The suction fan of a robot vacuum cleaner blows into a plastic exhaust duct, and the joint between them must not leak air into the electronics.

Both openings are 15 mm wide and 11.5 mm high, in line, in parallel faces 2 mm apart. The fan's flange measures 21 x 17.5 mm about the same centre. The duct's flat face reaches 3.9 mm past the opening at each side, 3 mm below it and more above. Pressure is at most 2 kPa.

The fan stands on soft mounts and must stay free to tremble. It is lowered into place from above, past the duct, which is already fitted. Quantity: 50,000 a year.

I fill the 2 mm gap with a frame of soft, semi-closed-cell EPDM foam, 3 mm thick as cut. Squeezed by a third it presses with 5 kPa, well over the 2 kPa inside. The whole frame pushes on the fan with only about 220 mm² x 5 kPa = 1.1 N, so the soft mounts still work.

The opening is 15 x 11.5 mm like the ports, with 1 mm corners, and doesn't narrow the air's way. The frame is 3.5 mm wide, more than its thickness, so that it doesn't roll over when the fan slides down past the duct. It overlaps the flange by 0.5 mm all round, which forgives careless placing.

A steel-rule die cuts it from sheet. It is glued to the fan before that goes in.

The part in build123d (millimetres):

```python
"""Outlet seal, lying flat: X runs across the openings, Y up and Z through the gap.
The origin is the robot's, so the openings' centre is at X = 15, Y = 37.75."""

from build123d import *

DRAFT = 0.5
FAN_Z = (30, 45)
FAN_OUTLET = (-70, 6, 24)
SEAL_T = 3
SEAL_W = 3.5


def rect(x0, x1, y0, y1, r=0, grow=0):
    width, depth = abs(x1 - x0) + 2 * grow, abs(y1 - y0) + 2 * grow
    with BuildSketch() as sketch:
        with Locations(((x0 + x1) / 2, (y0 + y1) / 2)):
            RectangleRounded(width, depth, r) if r else Rectangle(width, depth)
    return sketch.sketch


def prism(sketch, z0, z1, draft=DRAFT, plane=Plane.XY):
    """The sketch at z0 drawn to z1, narrowing by the draft (widening, if that is negative)."""
    solids = []
    for face in sketch.faces():
        solid = Solid.extrude(face.moved(Pos(0, 0, z0)), (0, 0, z1 - z0))
        if draft:
            flanks = [f for f in solid.faces() if abs(f.normal_at().Z) < 0.5]
            solid = solid.draft(flanks, Plane((0, 0, z0), z_dir=(0, 0, z1 - z0)), draft)
        solids.append(solid.moved(plane.location))
    return solids[0] if len(solids) == 1 else Compound(solids)


def pad(sketch, z0, z1, draft=DRAFT, plane=Plane.XY):
    add(prism(sketch, z0, z1, draft, plane).solids())


FAN_PORT = (FAN_OUTLET[1] + 1.5, FAN_OUTLET[2] - 1.5, FAN_Z[0] + 2, FAN_Z[1] - 1.5)  # the fan's outlet: its two sides in X, then its bottom and top in Y
sketch = rect(*FAN_PORT, 1 + SEAL_W, SEAL_W) - rect(*FAN_PORT, 1)
thickness = SEAL_T

with BuildPart() as piece:
    pad(sketch, 0, thickness, 0)

result = piece.part
```
